Please design the left half of the body skin for our ride-on car mover. It meets the right half at the centre plane. Datum: floor, centre plane, x forward from the front of the lowered battery box.

- The box is 800 wide and 846 high. It swings 10 mm forward as it rises. A guard bar on its front ends at y = 374.
- Below z = 285 the bulkhead ends at y = 410, x = −276 to −266. A castor shelf, z = 160 to 170, reaches x = −595 with a 195 mm corner radius.
- A castor at x = −415, y = 305 sweeps a 102 mm radius, up to z = 137 with its spring pressed in.
- A 15 mm hinge lug passes the tail at y = 185, z = 170 to 215.
- A plastic cover, 409 to each side, starts at x = −243 and z = 295.
- The platform's heel pushes 5.3 kN on the tail at y = 200, z = 145 to 159.
- A key switch needs 22.3 mm at x = −222, z = 822.
- A plastic guard, 128 × 56 and 2 mm thick, is glued to the side's inner face at x = −122, z = 715.

Keep shoes from under the tail. Wet floors; 150 a year.

The skin has to pass close to a moving box, take the platform's push and still be cheap at 150 a year. I laser cut it from 5 mm S235, bend the front, roll the rear corner to 200 mm outside and butt weld it to the other half. Yellow paint over the welded shell keeps rust off on wet floors.

The side's inner face is at y = 410, 10 mm from the box. The front folds inward to y = 378, leaving 4 mm beside the guard bar. Its back face is at x = 14, so the box clears it by 4 mm at full swing.

The platform's heel presses just under the castor shelf, whose weld backs the sheet. Behind x = −252 the sheet stops at z = 315, so it laps the cover by 9 mm in front and 20 mm below. An arch up to z = 160 gives the castor room, and an apron reaches down to 30 mm above the floor to keep toes out. It runs from the centre plane round the corner to the arch, at about y = 372, and clears the castor's sweep by 17 mm. If it ended before the corner, at y = 205, the edge from there to the arch would be 62 mm above the floor, and a shoe could get under it behind the castor. The right half needs the same apron, mirrored. The lug's window is 15.4 mm wide. The side also has a 100 × 28 slot and an 8 mm hole, and the front strip a small notch. The guard shuts the slot from behind, so that no finger reaches the rising box, and leaves the box 8 mm of room. Without it the truck must not lift.

The model, in CadQuery:

```python
"""Left shell."""

import math
import cadquery as cq

SLIP = 0.2  # play of a plate that is slid on and welded
LINK_T = 15
BOX_TOP = 846
SLOT_AT, SLOT_SIZE = (-122, 715), (100, 28)
SHELL_T, SHELL_HALF, SHELL_FRONT, SHELL_REAR, SHELL_BOTTOM = 5, 415, 19, -600, 62  # the battery box swings 10 mm forward as it rises
STRIP_Y, SHELL_CORNER, PANEL_REAR, SKIRT_TOP = 378, 200, -252, 315
ARCH_FRONT, ARCH_TOP = -286, 160
APRON_BOTTOM = 30  # keeps a shoe from under the tail, round the corner as far as the arch
SIDE_HOLE = (-236, 550)
STRIP_NOTCH = (390, 6, 25)
KEY_AT = (-222, 822)
SHELF_Z = 160
SHELF_T = 10
STEP_Y = 185
STEP_TOP = 215


def polar(centre, radius, angle):
    return (centre[0] + radius * math.cos(math.radians(angle)), centre[1] + radius * math.sin(math.radians(angle)))


def round_edge(body, x, z, radius):
    """Round the edge of a cutter that runs along Y through (x, z)."""
    return body.edges(cq.selectors.NearestToPointSelector((x, (SHELL_HALF + 1) / 2, z))).fillet(radius)


def corner_arch(corner):
    """Cutter for the arch where it runs round the corner."""
    slope = math.degrees(math.atan2(ARCH_TOP - 16, 72 - 12))
    centre = (-12 + 40 * math.tan(math.radians(slope / 2)), ARCH_TOP - 40)
    profile = (
        cq.Workplane("XY")
        .moveTo(70, 16)
        .lineTo(70, ARCH_TOP)
        .lineTo(centre[0], ARCH_TOP)
        .threePointArc(polar(centre, 40, 90 + slope / 2), polar(centre, 40, 90 + slope))
        .lineTo(-72, 16)
        .close()
    )
    face = cq.Face.makeFromWires(profile.val())
    turn = math.radians(20)
    sections = []
    for reach in (0.8, 1.1):
        plane = cq.Plane(
            origin=(*polar(corner, reach * SHELL_CORNER, 110), 0),
            xDir=(math.cos(turn), math.sin(turn), 0),
            normal=(math.sin(turn), -math.cos(turn), 0),
        )
        stretch = cq.Matrix([[reach, 0, 0, 0], [0, 1, 0, 0], [0, 0, 1, 0], [0, 0, 0, 1]])
        sections.append(face.transformGeometry(stretch).clean().moved(plane.location).outerWire())
    return cq.Workplane(obj=cq.Solid.makeLoft(sections, True))


def shell_half():
    """Left half of the yellow shell: front strip, side, rolled corner and half of the tail."""
    corner = (SHELL_REAR + SHELL_CORNER, SHELL_HALF - SHELL_CORNER)
    bend = 7 + SHELL_T

    # the toe apron is left standing behind the arch
    shell = (
        cq.Workplane("XY", origin=(0, 0, APRON_BOTTOM))
        .moveTo(SHELL_FRONT, STRIP_Y)
        .lineTo(SHELL_FRONT, SHELL_HALF - bend)
        .tangentArcPoint((SHELL_FRONT - bend, SHELL_HALF), relative=False)
        .lineTo(corner[0], SHELL_HALF)
        .tangentArcPoint((SHELL_REAR, corner[1]), relative=False)
        .lineTo(SHELL_REAR, 0)
        .lineTo(SHELL_REAR + SHELL_T, 0)
        .lineTo(SHELL_REAR + SHELL_T, corner[1])
        .tangentArcPoint((corner[0], SHELL_HALF - SHELL_T), relative=False)
        .lineTo(SHELL_FRONT - bend, SHELL_HALF - SHELL_T)
        .tangentArcPoint((SHELL_FRONT - SHELL_T, SHELL_HALF - bend), relative=False)
        .lineTo(SHELL_FRONT - SHELL_T, STRIP_Y)
        .close()
        .extrude(BOX_TOP - APRON_BOTTOM)
    )

    # opening for the rear cover
    cover = (
        cq.Workplane("XZ")
        .polyline([
            (PANEL_REAR + 40, BOX_TOP + 20),
            (PANEL_REAR + 40, BOX_TOP),
            (PANEL_REAR, BOX_TOP),
            (PANEL_REAR, SKIRT_TOP),
            (SHELL_REAR - 10, SKIRT_TOP),
            (SHELL_REAR - 10, BOX_TOP + 20),
        ])
        .close()
        .extrude(-SHELL_HALF - 1)
    )
    cover = round_edge(cover, PANEL_REAR, BOX_TOP, 15)
    cover = round_edge(cover, PANEL_REAR, SKIRT_TOP, 50)

    # front of the castor arch with the higher edge before it
    arch = (
        cq.Workplane("XZ")
        .polyline([
            (SHELL_FRONT + 20, 16),
            (SHELL_FRONT + 20, SHELL_BOTTOM),
            (ARCH_FRONT - 6, SHELL_BOTTOM),
            (ARCH_FRONT - 46, ARCH_TOP),
            (corner[0] - 20, ARCH_TOP),
            (corner[0] - 20, 16),
        ])
        .close()
        .extrude(-SHELL_HALF - 1)
    )
    arch = round_edge(arch, ARCH_FRONT - 6, SHELL_BOTTOM, 20)
    arch = round_edge(arch, ARCH_FRONT - 46, ARCH_TOP, 45)

    shell = shell.cut(cover).cut(arch)

    # the arch runs on round the corner, cut square to the sheet
    shell = shell.cut(corner_arch(corner))

    notch = cq.Workplane("XY", origin=(SHELL_FRONT, STRIP_NOTCH[0], SHELL_BOTTOM)).box(
        4 * SHELL_T, *STRIP_NOTCH[1:], centered=(True, True, False)
    )
    # the platform's lug comes through
    lug = cq.Workplane("XY", origin=(SHELL_REAR, STEP_Y, (SHELF_Z + SHELF_T + STEP_TOP) / 2)).box(
        20, LINK_T + 2 * SLIP, STEP_TOP - SHELF_Z - SHELF_T + 2 * SLIP
    )
    return shell.cut(notch).cut(lug)


holes = (
    cq.Workplane("XZ")
    .pushPoints([SLOT_AT])
    .slot2D(*SLOT_SIZE)
    .pushPoints([SIDE_HOLE])
    .circle(4)
    .pushPoints([KEY_AT])
    .circle(22.3 / 2)  # IEC 60947-5-1 panel hole
    .extrude(-SHELL_HALF - 1)
)

result = shell_half().cut(holes)
```
